- Seals a round cable where it leaves a plastic housing, to IP54, in a machine with some oil about. Two places in each motor, 60,000 a year.
- Cable jacket: 6.6 mm.
- Datum: the inner face of the housing wall. The hole is 8.2 mm; the wall is 2.0 mm thick in one place and 2.2 mm in the other.
- Inside, a metal sleeve on the cable has its flange 1.2 to 1.3 mm from the datum. In the tighter place the pocket is 9.4 mm across.
- A pull on the cable draws that flange toward the wall and squeezes what lies between them. The seal has to stay in its hole while the cable is moved by hand.

Sealing comes from squeeze. The sleeve is 8.6 mm outside on a 6.6 mm bore, a wall of 1 mm. The 8.2 mm hole leaves it 0.8 mm, a squeeze of a fifth onto the jacket. NBR stands oil and is cheap.

Inside, a rim 9.4 mm across and 1.2 mm thick fills the space up to the metal flange, so the grommet cannot be pushed in, and a pull on the cable passes through the rim to the wall. Outside, a bead of 9.2 mm starts 2.3 mm from the rim and keeps it from sliding back. That distance suits the thicker wall; in the thinner one there is 0.3 mm of slack, which does no harm because the seal is in the bore.

Beyond the bead the outside tapers to 8.2 mm at the tip, so it starts in the hole by hand. I part the mould at the rim's shoulder, which keeps flash off the sealing surfaces.

The model, in FreeCAD:

```python
"""Grommet. Sleeve that the outlet's hole squeezes by a fifth onto the jacket; its rim lies inside, below z = 0, and its bead outside."""

import FreeCAD as App
import Part
from FreeCAD import Vector

LEAD_D, GROMMET_D, GROMMET_L, GROMMET_RIM_D, GROMMET_RIM_T, GROMMET_HOLE = 6.6, 8.6, 5.5, 9.4, 1.2, 8.2
GROMMET_BEAD_D, GROMMET_BEAD_Z = 9.2, 2.3


def half_section(*points):
    """A closed outline of (radius, height) points, to be revolved about Z."""
    corners = [Vector(x, 0, z) for x, z in points]
    return Part.Face(Part.makePolygon(corners + corners[:1]))


bore, r, rim = LEAD_D / 2, GROMMET_D / 2, GROMMET_RIM_D / 2
grommet = half_section(
    (bore, -GROMMET_RIM_T), (rim, -GROMMET_RIM_T), (rim, 0), (r, 0), (r, GROMMET_BEAD_Z), (GROMMET_BEAD_D / 2, GROMMET_BEAD_Z + 0.3),
    (GROMMET_HOLE / 2, GROMMET_L), (bore, GROMMET_L)).revolve(Vector(0, 0, 0), Vector(0, 0, 1), 360)

result = grommet
Part.show(result)
```
